The floor of a steel storage cabinet needs support from below so that it doesn't sag under bottles. Please design the stiffener; two go in each cabinet, 1,200 a year.

The floor is 1.2 mm steel, about 1198 wide. The stiffeners run front to back on its underside, centred 200 mm either side of the middle. At the front the floor folds down into a plinth and at the back into a 20 mm flange; the inside faces of these are 553 mm apart, and both bends have a 1.2 mm inside radius. There is 78 mm of height below the floor before the cabinet's lower edge. The bottles weigh 300 N, spread out, and each stiffener should be good for 120 N of that, spread along it. The top of the floor must stay smooth. The whole cabinet is powder coated after it is joined up.

This is a small beam over a 553 mm span. I fold it from the same 1.2 mm DC01 sheet as the floor, as a channel 60 wide with two 18 mm flanges pointing down. Laser and press brake make it without any tool of its own.

The flat 60 mm web lies against the floor, which gives room for spot welds and leaves nothing on top. With 120 N spread along it the bending moment is 120 x 553/8 = 8,300 N mm. The channel alone has a section modulus of about 215 mm³, so the stress is 39 MPa, without counting the floor's help.

The length is 530 mm. That leaves nearly 12 mm at each end, so the channel clears the bends of plinth and rear flange and needs no careful fitting. The floor sheet alone carries 60 N across each gap: 60 x 11.7 / (60 x 1.2²/6) = 49 MPa, still low. It has no holes and is symmetrical, so it can't be put in the wrong way round.

The part in FreeCAD (millimetres):

```python
"""Floor stiffener, drawn upside down: the web lies on z = 0 and the flanges point up."""

import FreeCAD as App
import Part
from FreeCAD import Vector

D = 620
T = 1.2  # all steel panels; every bend has an inside radius of one thickness
CAB_Y = 63

length = 60
width = D - CAB_Y - 27
height = 18


def block(inset, radius):
    """A block inset from the outside at the sides and bottom, with its two long bottom edges rounded."""
    box = Part.makeBox(length - 2 * inset, width, height - inset, Vector(inset - length / 2, -width / 2, inset))
    edges = [e for e in box.Edges if abs(e.CenterOfMass.y) < 1e-6 and abs(e.CenterOfMass.z - inset) < 1e-6]
    return box.makeFillet(radius, edges)


result = block(0, 2 * T).cut(block(T, T))
Part.show(result)
```
